Two places in a mopping robot need the same soft packing, to take up tolerances and stop rattles: under a small motor and over a battery cell, 200,000 pieces a year. The motor rests with a flat 13.3 mm wide over a 15 × 12 mm recess with 1 mm corners, its longer side along the motor, and the cell is a cylinder 18.8 mm across under a flat strap 16 mm wide along the cell; in both places the closest gap is 1.4 mm. Assemblers place it by hand in a dry interior, and it must stay put while the part above or below is fitted.

A 1.4 mm gap suits a 2 mm foam: it is squeezed by 30%, enough to keep pressing when the mouldings vary, without straining their screws.

One size serves both places, so nobody can mix them up. At 14 × 11 mm it drops into the motor's recess with 0.5 mm all round, and its 11 mm width stays within the motor's 13.3 mm flat. Under the strap the 14 mm length leaves 1 mm at each edge. The round cell touches only the middle 6.6 mm or so of the width, which is enough to stop it rattling.

The pads are die-cut from self-adhesive sheet, the cheapest way to make a flat piece in this number. The adhesive holds each one while the assembler lays in the motor or turns the strap over. The 1 mm corners match the recess.

The model, in OpenSCAD:

```openscad
// Foam pad.

$fn = 96;

foam = [14, 11];
foam_corner = 1;
foam_t = 2;

module rounded_rectangle(size, r) {
    offset(r) offset(delta = -r) square(size, center = true);
}

// drawn free; the cell and the motor each squeeze one by 30%
module pad() {
    linear_extrude(foam_t) rounded_rectangle(foam, foam_corner);
}

pad();
```
